- This shaft carries a helical wheel at one end and drives the bevel wheel of a right-angle servo gear motor with the other.
- Distances run along its axis from the output axis, which it crosses at 90°.
- Bevel wheel: 41 teeth, module 2.25, 20° pressure angle, 25° left-hand spiral, profile shift -0.35, face width 13 mm; ratio 41:11.
- Two taper roller bearings with 17 mm bores: cones at 51 to 63 mm and 75 to 87 mm, a loose spacer between them.
- Helical wheel: 16 mm bore, 87 to 102 mm, 5 × 5 × 12 mm key. It is pressed on from the far end, then clamped by an M15 × 1 lock nut, 5 mm thick.
- Peak output torque is 72 Nm, so this shaft carries 72 × 11/41 = 19.3 Nm, reversing.
- Oil bath; 4,000 a year.

Teeth and shaft are one piece, since the teeth overhang the bearings and a separate pinion would need a bore through its small root. 16MnCr5 gives hard flanks and a tough shaft. The thread is kept soft, as a hardened one could crack.

The 11 teeth have a right-hand spiral. Their +0.35 profile shift matches the wheel's and thickens their roots. Behind them the neck drops below the tooth gaps and rises in one straight cone, from 19.8 mm diameter at the teeth to 22.5 mm at the bearing's face. There it is still 0.1 mm under the line of the gaps' floor, so the cutter runs out freely; it would nick the front edge of a 23 mm shoulder, 1 mm long, 0.3 mm deep. Bearing catalogues ask for a 23 mm shoulder here, but between the bearing's chamfer, which ends at 20.2 mm at most, and 22.5 mm there remain π/4 × (22.5² - 20.2²) = 77 mm²: even 10,000 N from the lock nut would press on them with only 130 MPa.

At peak the tangential tooth force is 19.3 Nm / 10.7 mm = 1,800 N. It acts 11 mm in front of that shoulder. In the worse direction of turning, the pressure and spiral angles add 920 N radially and 620 N along the shaft, the latter 10.7 mm off its axis. Together they bend the 17 mm journal at the shoulder with √((1,800 × 11)² + (920 × 11 + 620 × 10.7)²) = 26,000 Nmm, or 32 × 26,000 / (π × 17³) = 54 MPa, which is low for 16MnCr5.

The helical wheel's seat is 0.04 mm oversize for 10 mm. The last 3 mm before the thread are slightly undersize, so the wheel slides over the key's end before the press fit begins. Journals and seat are ground after hardening.

CAD program (FreeCAD, mm):

```python
"""Bevel pinion."""

import FreeCAD as App
import Part
from FreeCAD import Vector
from math import acos, asin, atan, cos, hypot, log, pi, radians, sin, tan

CROWN_PRESS = 0.04
K6 = 0.01
SLIP = 0.02
ROLLER_BORE = 17
MESH_Y = 7.5
WHEEL_FACE = 11
BEVEL_BACKLASH = 0.04
CROWNING = 0.015
BEVEL_MODULE, BEVEL_TEETH, CROWN_TEETH, BEVEL_FACE, BEVEL_SHIFT, SPIRAL = 2.25, 11, 41, 13, 0.35, 25
CONE = BEVEL_MODULE * hypot(BEVEL_TEETH, CROWN_TEETH) / 2
PRESSURE = radians(20)
OUT_Y = 104
TAIL_Y, HEAD_Y, WHEEL_BORE, WHEEL_KEY = 17, 53, 16, (5, 5, 12)  # outer faces of the bevel pinion's bearings, counted like MESH_Y and OUT_Y (the output axis) from the gear housing's face toward the motor; the helical wheel's seat
WHEEL_SEAT = 10  # oversize length of that seat; the rest slides until the key has entered
NUT_THREAD = 15
NUT = 5
WHEEL_KEYSEAT = 3


def turned(profile):
    """A round body about Z from its (radius, z) outline."""
    points = [Vector(r, 0, z) for r, z in profile]
    face = Part.Face(Part.makePolygon(points + points[:1]))
    return face.revolve(Vector(0, 0, 0), Vector(0, 0, 1), 360)


def keyseat(x, z, key, depth):
    """The round-ended slot of a key along Z, cut from x towards the axis."""
    r, s = key[0] / 2, (key[2] - key[0]) / 2
    a, b = Vector(x, -r, z - s), Vector(x, -r, z + s)
    c, d = Vector(x, r, z + s), Vector(x, r, z - s)
    outline = Part.Wire([
        Part.LineSegment(a, b).toShape(),
        Part.Arc(b, Vector(x, 0, z + s + r), c).toShape(),
        Part.LineSegment(c, d).toShape(),
        Part.Arc(d, Vector(x, 0, z - s - r), a).toShape(),
    ])
    return Part.Face(outline).extrude(Vector(-depth, 0, 0))


def spline(points):
    curve = Part.BSplineCurve()
    curve.interpolate(points)
    return curve.toShape()


def on_cone(teeth, distance, height):
    """(radius, z) of a point so far from the apex along the pitch cone, and so high over it at the heel."""
    delta, up = asin(BEVEL_MODULE * teeth / 2 / CONE), height * distance / CONE
    return distance * sin(delta) + up * cos(delta), distance * cos(delta) - up * sin(delta)


def bevel_gaps(teeth, shift, hand):
    """The gaps of a spiral bevel gear whose apex is the origin: spherical involutes, round at the root."""
    r = BEVEL_MODULE * teeth / 2
    delta = asin(r / CONE)
    base = asin(sin(delta) * cos(PRESSURE))
    involute = lambda a: acos(cos(max(a, base)) / cos(base)) / sin(base) - acos(tan(base) / tan(max(a, base)))
    relief = lambda distance: BEVEL_BACKLASH / 2 + CROWNING * (2 * (CONE - distance) / BEVEL_FACE - 1) ** 2
    half = lambda a, distance: (pi / 2 - 2 * shift * tan(PRESSURE)) / teeth + relief(distance) / r - involute(delta) + involute(a)
    lead = lambda distance: hand * tan(radians(SPIRAL)) * log(distance / (CONE - BEVEL_FACE / 2)) / sin(delta)
    cone = lambda modules: delta + atan((modules + shift) * BEVEL_MODULE / CONE)

    def point(distance, a, turn):
        extra = 0
        for _ in range(4):  # onto the plane of the section
            reach = distance / (sin(a) * sin(delta) * cos(turn + extra) + cos(a) * cos(delta))
            extra = lead(reach) - lead(distance)
        reach = distance / (sin(a) * sin(delta) * cos(turn + extra) + cos(a) * cos(delta))
        turn += extra + lead(distance)
        return Vector(reach * sin(a) * cos(turn), reach * sin(a) * sin(turn), reach * cos(a))

    flank, sections = [cone(-0.95 + 0.35 * k) for k in range(7)], []
    for k in range(5):
        distance = CONE + 1.5 - (BEVEL_FACE + 3) * k / 4
        left, right = ([point(distance, a, side * half(a, distance)) for a in flank] for side in (-1, 1))
        sections.append(Part.Wire([
            spline(left),
            Part.Arc(left[-1], point(distance, flank[-1], 0), right[-1]).toShape(),
            spline(right[::-1]),
            Part.Arc(right[0], point(distance, cone(-1.25), 0), left[0]).toShape(),
        ]))
    gap = Part.makeLoft(sections, True, False, False, 8)
    return [gap.rotated(Vector(0, 0, 0), Vector(0, 0, 1), 360 * k / teeth) for k in range(teeth)]


def bevel_rim(teeth, shift):
    """Toe root, toe tip, heel tip and heel root of a bevel blank."""
    tip, root = (1 + shift) * BEVEL_MODULE, (shift - 1.5) * BEVEL_MODULE
    return [on_cone(teeth, d, h) for d, h in ((CONE - BEVEL_FACE, root), (CONE - BEVEL_FACE, tip), (CONE, tip), (CONE, root))]


HEAD_Z, JOURNAL_Z, NUT_Z = OUT_Y - HEAD_Y, OUT_Y - TAIL_Y, OUT_Y - MESH_Y + WHEEL_FACE / 2
PINION_RIM = bevel_rim(BEVEL_TEETH, BEVEL_SHIFT)
JOURNAL_R, SEAT_R, SLIP_R = (ROLLER_BORE + K6) / 2, (WHEEL_BORE + CROWN_PRESS) / 2, (WHEEL_BORE - SLIP) / 2
SEAT_END, PINION_END = JOURNAL_Z + WHEEL_SEAT, NUT_Z + NUT + 1
THREAD_RELIEF = (NUT_THREAD - 1.6, NUT_Z - 1.5, NUT_Z + 0.5)
PINION_SHAFT = [(11.25, HEAD_Z),  # the neck rises to here in one cone, under the line of the gaps' floor, so that the cutter runs out freely
                (JOURNAL_R, HEAD_Z), (JOURNAL_R, JOURNAL_Z - 1), (SEAT_R, JOURNAL_Z - 0.2), (SEAT_R, SEAT_END), (SLIP_R, SEAT_END + 0.5),
                (SLIP_R, THREAD_RELIEF[1]), (THREAD_RELIEF[0] / 2, THREAD_RELIEF[1]), (THREAD_RELIEF[0] / 2, THREAD_RELIEF[2]), (NUT_THREAD / 2, THREAD_RELIEF[2]),
                (NUT_THREAD / 2, PINION_END - 0.8), (NUT_THREAD / 2 - 0.8, PINION_END)]
WHEEL_KEY_Z = JOURNAL_Z + WHEEL_KEY[2] / 2 + 0.3

pinion = turned([(0, PINION_RIM[1][1]), *PINION_RIM[1:], *PINION_SHAFT, (0, PINION_END)])
pinion = pinion.cut(keyseat(WHEEL_BORE / 2 + 1, WHEEL_KEY_Z, WHEEL_KEY, WHEEL_KEYSEAT + 1))
pinion = pinion.cut(bevel_gaps(BEVEL_TEETH, BEVEL_SHIFT, 1))

result = pinion
Part.show(result)
```
